- Base of a three-digit robot hand; 10 a year, indoors.
- Datum: front face; (x, z) from wrist centre and arm face, mm.
- Wrist: slot 7.1 wide, floor z 3 out to x ±16; M2 screws (±8, 5.3).
- Servo cradles on the front: case-top centres (-13.25, 78.5) and (11.75, 111.5), facing up; (-15.3, 21.3), facing 45° down-left. Each has M2 screws 31 apart, 13 and 18.7 behind the top. Dowels, 2 mm: upright ones 5.75 left, 9.2 and 18.6 behind; tilted one 18 apart, 15.85 behind.
- Finger fork: M2 (-2.5, 110.5), (7, 108.5); dowels (2.4, 108.5), (12, 108.5).
- Swing bush, 5.5 diameter, 2 long: (-19, 86.5). Its cover: M2 (-7.8, 89.9), (-3.7, 83.8); dowels (-9.2, 81.4), (-5.7, 87).
- Behind that bush a part of the finger sweeps, 2.7 behind the front face.
- Pads on the front: M2 (29, 20.4), (26.4, 6.9), (25, 77.8), (29, 77.8), (17.7, 19.3), (16.3, 11.3), (17.8, 7.2), (-22.2, 5.9), (-13, 6.6), (-22.6, 43.5).
- Rear: circuit board, M2 on 18 x 52 round (-13, 41); cable clip, M3 (21.4, 20); lead anchor.
- Wrist moment 0.8 N m.

Nearly everything bolts to one face, so this is a flat plate with its accurate holes drilled and reamed from the front in one setting. I mill it from 6061-T6. At ten a year a casting's tooling wouldn't pay, and the reamed seats would need machining anyway.

The plate is 7 mm thick. That fills the wrist slot with 0.1 mm to spare and gives M2 threads plenty of depth. Dowel holes stop at 3.5 mm. At the wrist, 0.8 N m on some 20 mm of full-thickness metal is about 5 MPa, so pockets 5.5 mm deep and through windows can take weight out. Their corners are 2.1 mm, for a 4 mm cutter.

Behind the swing bush I cut a round relief of 9 mm radius. It leaves 2.2 mm, enough for the 2 mm bush, and clears the sweeping finger by 0.5 mm. A small saddle on the back, cross-drilled 2.2 mm, anchors the leads. A notch in the left edge near the top lets a lead through to the back.

The model, in build123d:

```python
"""Palm. x and z are the brief's; y runs to the rear, with the front face at y = 9."""

import math
from collections import namedtuple
from build123d import *

INDEX_X, MIDDLE_X = -19, 6              # planes of the two finger servos
SWING_Z, MIDDLE_Z = 86.5, 119.5         # index swing axis, middle knuckle axis
YOKE_RISE = 12.5                        # swing axis to index knuckle
MIDDLE_LENGTH = 35                      # knuckle to distal axis
BASE_AT, BASE_TILT = (-19.4, 25.4), 45  # thumb base axis where it leaves its servo
ARM_REACH, ARM_OFFSET = 39.2, 11.4      # thumb proximal axis, across and along the base axis
THUMB_LEAN = 20                         # thumb link from upright; the tip stands upright
SERVO_MID = 5.75                        # output axis to the middle of the case
EAR_T = 1.2
EAR_PITCH = 28.5
EAR_FAR = EAR_PITCH / 2 + SERVO_MID
PAIR_LENGTH = 2 * EAR_FAR               # two servos end to end, inner ears stacked: index and thumb links
GEAR_STANDOFF = 8                       # servo case top to the cross shaft
CHEEK_L = 9
CHEEK_T = 2
BUSH_SEAT = 5.5
LEAD_IN = 0.3
FLANK_R = 1.05
CORNER_R = 2.1                          # just over a 4 mm cutter
THUMB_TOP = EAR_T / 2                   # the two case tops lie this far behind and before y = 0
SADDLE_H, SADDLE_L = 3.5, 4             # saddle for a cable tie on the palm's back
PALM_Y, PALM_T, POCKET_DEPTH = CHEEK_L, 7, 5.5
PALM_BACK = PALM_Y + PALM_T
TAB_T = 3
TONGUE_TOP = 8.5
TAB_SCREWS = 16
TAB_SCREW_Z = 5.3
PALM_OUTLINE = [(-25, TAB_T, 3), (17.2, TAB_T, 1.5), (18.6, 0.3, 1), (23.7, 1.8, 1), (23.7, 4, 1.1), (29.3, 4, 2.8), (29.3, 9.8, 2.8), (23.7, 9.8, 1.6),
                (23.7, 17.5, 1.6), (31.9, 17.5, 2.8), (31.9, 23.3, 2.8), (26.3, 23.3, 1.6), (26.3, 38, 1.2), (23.7, 38, 1.2), (23.7, 74.5, 2.1),
                (31.2, 74.5, 3), (31.2, 102, 2), (15, 102, 2.1), (15, 117, 2), (-5, 117, 2), (-5, 101, 2.1), (-6.3, 99, 2), (-6.3, 92, 1.1), (-9.2, 92, 1.5), (-10.6, 90.5, 1.6),
                (-23, 90.5, 3.9), (-23, 84.1, 2.1), (-31.8, 74.6, 3), (-31.8, 54, 3), (-25, 44, 3)]
PALM_POCKETS = [(4.5, 14, 60, 87), (-1, 14, 31, 56.5), (-1, 12.8, TONGUE_TOP, 15)]          # left, right, bottom, top
PALM_WINDOWS = [(4.5, 14, 60, 66), (4.5, 14, 77.5, 87), (-1, 12, 31, 44), (22, 27, 81.3, 89.5)]
PALM_HIDDEN_WINDOWS = [(-16.5, -7, 52, 75), (-24, -3, 52, 57), (-16.5, -3, 52, 64), (-16.5, -3, 70, 75)]
PALM_HIDDEN_POCKET = (8.5, 24, 90.5, 100)   # behind the middle servo's cradle
PALM_TIE_AT = (11.75, 95)               # saddle on the palm's back
PALM_BACK_POCKETS, BACK_POCKET_DEPTH = [(-18.5, -7.5, 9, 16), (0.5, 13, 110.8, 115.5)], 4.5
LEAD_NOTCH = (-3.8, 104.5, 108.5)       # the middle servo's lead passes fork and palm here, out of the index link's way: floor, bottom, top
PALM_BASE_WINDOW = (-4, 15, 1, 11.5)    # behind the thumb base servo, along and below its top
PALM_FLUTE, FLUTE_DEPTH = (15.3, 20.5, 25.7, 88), 4
PALM_LEDGES = [((22, 36, 9.8, 17.5), 2), ((22, 36, 23.3, 74.5), 2), ((23.7, 36, 23.3, 45), 3.5)]
PALM_PAD_HOLES = [(29, 20.4), (26.4, 6.9), (25, 77.8), (29, 77.8), (17.7, 19.3), (16.3, 11.3), (17.8, 7.2), (-22.2, 5.9), (-13, 6.6), (-22.6, 43.5)]
SWING_RELIEF_R, SWING_LOBE_T = 9, CHEEK_T + 0.2   # room for the knuckle servo's ear behind the swing bush
CRADLE_SCREWS = 31
CRADLE_ROWS = (13, 18.7)
CRADLE_DOWELS = 18                      # two round holes fix the thumb base's cradle
CRADLE_GUIDES = (9.2, 18.6)
DOWEL_DEPTH = 3.5
FORK_SCREW, FORK_SUNK_SCREW, FORK_DOWELS = (-8.5, -9), (1, -11), [(-3.6, -11), (6, -11)]   # all but the first lie behind the servo
COVER_SCREWS = [(11.2, 3.4), (15.3, -2.7)]
COVER_DOWELS = [(9.8, -5.1), (13.3, 0.5)]
HUB_AT = (-13, 41)
HUB_T = 1.6
HUB_HOLES = (18, 52)
HUB_SPACER = 4
TIE_T = 0.8
TIE_SPAN = 5.8
CLIP_SCREW_AT = (21.4, 20)
CLIP_TURN = 37
CLEAR_M2 = 2.2
X, Y, Z = Vector(1, 0, 0), Vector(0, 1, 0), Vector(0, 0, 1)


def across(y):
    """Sketch plane with x and z, at depth y; positive extrusions run to the front, -y."""
    return Plane.XZ.offset(-y)


def profile(corners):
    """Closed outline through (u, v) or (u, v, corner radius)."""
    points, runs = [Vector(c[0], c[1]) for c in corners], []
    for k, (corner, p) in enumerate(zip(corners, points)):
        if len(corner) < 3:
            runs.append((p,))
            continue
        a, b = (points[k - 1] - p).normalized(), (points[(k + 1) % len(points)] - p).normalized()
        half, r = math.acos(a.dot(b)) / 2, corner[2]
        runs.append((p + a * (r / math.tan(half)), p + (a + b).normalized() * (r / math.sin(half) - r), p + b * (r / math.tan(half))))
    return closed(runs)


def closed(runs):
    """Face from corners and three-point arcs, joined by straight lines."""
    edges = []
    for run, following in zip(runs, runs[1:] + runs[:1]):
        if len(run) == 3:
            edges.append(Edge.make_three_point_arc(*run))
        if (run[-1] - following[0]).length > 1e-6:
            edges.append(Edge.make_line(run[-1], following[0]))
    face = Face(Wire(edges))
    return face if face.normal_at().Z > 0 else -face


def patch(u0, u1, v0, v1, r=0):
    return profile([(u, v, r) if r else (u, v) for u, v in ((u0, v0), (u1, v0), (u1, v1), (u0, v1))])


Bore = namedtuple("Bore", "kind d at way depth blind lead", defaults=(False, 0))
THREAD_PITCH = {2: 0.4, 3: 0.5}
SINK_D = 4.5


def pilot(hole):
    """Diameter and depth of the drill that goes before a tap or reamer."""
    return (hole.d - THREAD_PITCH[hole.d], hole.depth + 1) if hole.kind == "tap" else (round(hole.d - (0.1 if hole.d < 3 else 0.2), 1), hole.depth + 0.7)


def cut_holes(holes):
    for hole in holes:
        mouth = Plane(Vector(hole.at), z_dir=hole.way)
        add(Solid.make_cylinder(hole.d / 2, hole.depth, mouth), mode=Mode.SUBTRACT)
        if hole.blind and hole.kind in ("tap", "ream"):
            d, depth = pilot(hole)
            add(Solid.make_cylinder(d / 2, depth, mouth), mode=Mode.SUBTRACT)
        lead = (SINK_D - hole.d) / 2 if hole.kind == "sink" else hole.lead
        if lead:
            add(Solid.make_cone(hole.d / 2 + lead, hole.d / 2, lead, mouth), mode=Mode.SUBTRACT)


def frame(origin, x_dir, z_dir):
    return Location(Plane(origin, x_dir=x_dir, z_dir=z_dir))


def spot(place, x=0.0, y=0.0, z=0.0):
    return (place * Pos(x, y, z)).position


YOKE_AT = Pos(INDEX_X, 0, SWING_Z)
INDEX_AT = YOKE_AT * Pos(0, 0, YOKE_RISE)
MIDDLE_AT = Pos(MIDDLE_X, 0, MIDDLE_Z)
TIPS_AT = [INDEX_AT * Pos(0, 0, PAIR_LENGTH), MIDDLE_AT * Pos(0, 0, MIDDLE_LENGTH)]
ARM_AT = Pos(BASE_AT[0], 0, BASE_AT[1]) * Rot(0, 180 + BASE_TILT, 0)
THUMB_AT = Pos(spot(ARM_AT, ARM_REACH, 0, ARM_OFFSET)) * Rot(0, -THUMB_LEAN, 0)
HUB_FACE = frame((HUB_AT[0], PALM_BACK + HUB_SPACER, HUB_AT[1]), -X, Y)
SERVOS_AT = [YOKE_AT * Pos(0, 0, -GEAR_STANDOFF),                               # 1 index swing
             INDEX_AT * frame((0, GEAR_STANDOFF + EAR_T, 0), Z, -Y),            # 2 index knuckle
             TIPS_AT[0] * frame((0, GEAR_STANDOFF, 0), -Z, -Y),                 # 3 index distal
             MIDDLE_AT * Pos(0, 0, -GEAR_STANDOFF),                             # 4 middle knuckle
             TIPS_AT[1] * frame((0, GEAR_STANDOFF, 0), -Z, -Y),                 # 5 middle distal
             ARM_AT * Rot(0, 0, 180),                                           # 6 thumb base
             THUMB_AT * frame((0, THUMB_TOP, 0), Z, Y),                         # 7 thumb proximal
             THUMB_AT * frame((0, -THUMB_TOP, PAIR_LENGTH), -Z, Y)]             # 8 thumb distal
CRADLES_AT = [SERVOS_AT[0] * Pos(SERVO_MID, 0, 0), SERVOS_AT[3] * Pos(SERVO_MID, 0, 0), ARM_AT * Pos(-SERVO_MID, 0, 0)]
CRADLE_FEET = [(s * CRADLE_SCREWS / 2, -row) for s in (-1, 1) for row in CRADLE_ROWS]
CRADLE_PINS = [(s * CRADLE_DOWELS / 2, -sum(CRADLE_ROWS) / 2) for s in (-1, 1)]
GUIDE_PINS = [(-SERVO_MID, -depth) for depth in CRADLE_GUIDES]
DOWELS_AT = ([spot(c, x, PALM_Y, z) for c, pins in zip(CRADLES_AT, (GUIDE_PINS, GUIDE_PINS, CRADLE_PINS)) for x, z in pins]
             + [spot(MIDDLE_AT, x, PALM_Y, z) for x, z in FORK_DOWELS] + [spot(YOKE_AT, x, PALM_Y, z) for x, z in COVER_DOWELS])
HUB_CORNERS = [(u * HUB_HOLES[0] / 2, v * HUB_HOLES[1] / 2) for u in (-1, 1) for v in (-1, 1)]
SADDLE_W = TIE_SPAN - TIE_T
PALM_TIE = frame((PALM_TIE_AT[0], PALM_BACK + SADDLE_H, PALM_TIE_AT[1]), X, Y)
CLIP_AT = frame((CLIP_SCREW_AT[0], PALM_BACK, CLIP_SCREW_AT[1]), -X, Y) * Rot(0, 0, -CLIP_TURN)


def saddle_hole(tie):
    """Way for a tie under the top of its saddle."""
    return Bore("drill", CLEAR_M2, spot(tie, SADDLE_W / 2 + 1, 0, -HUB_T - TIE_T / 2), -Plane(tie).x_dir, SADDLE_W + 2)


PALM_HOLES = [
    *(Bore("tap", 2, spot(c, x, PALM_Y, z), Y, PALM_T) for c in CRADLES_AT for x, z in CRADLE_FEET),
    *(Bore("tap", 2, spot(MIDDLE_AT, x, PALM_Y, z), Y, PALM_T) for x, z in (FORK_SCREW, FORK_SUNK_SCREW)),
    *(Bore("tap", 2, spot(YOKE_AT, x, PALM_Y, z), Y, PALM_T) for x, z in COVER_SCREWS),
    *(Bore("tap", 2, (s * TAB_SCREWS / 2, PALM_Y, TAB_SCREW_Z), Y, PALM_T) for s in (-1, 1)),
    *(Bore("tap", 2, (x, PALM_Y, z), Y, PALM_T) for x, z in PALM_PAD_HOLES),
    *(Bore("ream", 2, at, Y, DOWEL_DEPTH, True, LEAD_IN) for at in DOWELS_AT),
    Bore("ream", BUSH_SEAT, spot(YOKE_AT, y=PALM_Y), Y, SWING_LOBE_T, False, LEAD_IN),
    *(Bore("tap", 2, spot(HUB_FACE, u, v, -HUB_SPACER), -Y, 4.2, True) for u, v in HUB_CORNERS),
    Bore("tap", 3, spot(CLIP_AT), -Y, 4.8, True), saddle_hole(PALM_TIE)]

with BuildPart() as palm:
    with BuildSketch(across(PALM_Y)):
        add(profile(PALM_OUTLINE))
    extrude(amount=-PALM_T)
    with BuildSketch(across(PALM_Y)):
        add([patch(*pocket, CORNER_R) for pocket in (*PALM_POCKETS, PALM_HIDDEN_POCKET)])
    extrude(amount=-POCKET_DEPTH, mode=Mode.SUBTRACT)
    with BuildSketch(across(PALM_BACK)):
        with Locations(PALM_TIE_AT):
            RectangleRounded(SADDLE_W, SADDLE_L, 0.5)
    extrude(amount=-SADDLE_H)
    with BuildSketch(across(PALM_BACK)):
        add([patch(*pocket, CORNER_R) for pocket in PALM_BACK_POCKETS])
    extrude(amount=BACK_POCKET_DEPTH, mode=Mode.SUBTRACT)
    with BuildSketch(across(PALM_Y)):
        add(patch(*PALM_FLUTE, 2.5))
    extrude(amount=-FLUTE_DEPTH, mode=Mode.SUBTRACT)
    for ledge, depth in PALM_LEDGES:
        with BuildSketch(across(PALM_Y)):
            add(patch(*ledge, 1.6))
        extrude(amount=-depth, mode=Mode.SUBTRACT)
    with BuildSketch(across(PALM_Y)):
        add([patch(*window, CORNER_R) for window in PALM_WINDOWS + PALM_HIDDEN_WINDOWS])
        add(patch(LEAD_NOTCH[0] - 4, *LEAD_NOTCH, FLANK_R))
        with Locations(Pos(*BASE_AT) * Rot(0, 0, -BASE_TILT)):
            add(patch(*PALM_BASE_WINDOW, CORNER_R))
    extrude(amount=-PALM_T, mode=Mode.SUBTRACT)
    with BuildSketch(across(PALM_Y + SWING_LOBE_T)):
        with Locations((INDEX_X, SWING_Z)):
            Circle(SWING_RELIEF_R)
    extrude(amount=-PALM_T, mode=Mode.SUBTRACT)
    cut_holes(PALM_HOLES)

result = palm.part
```
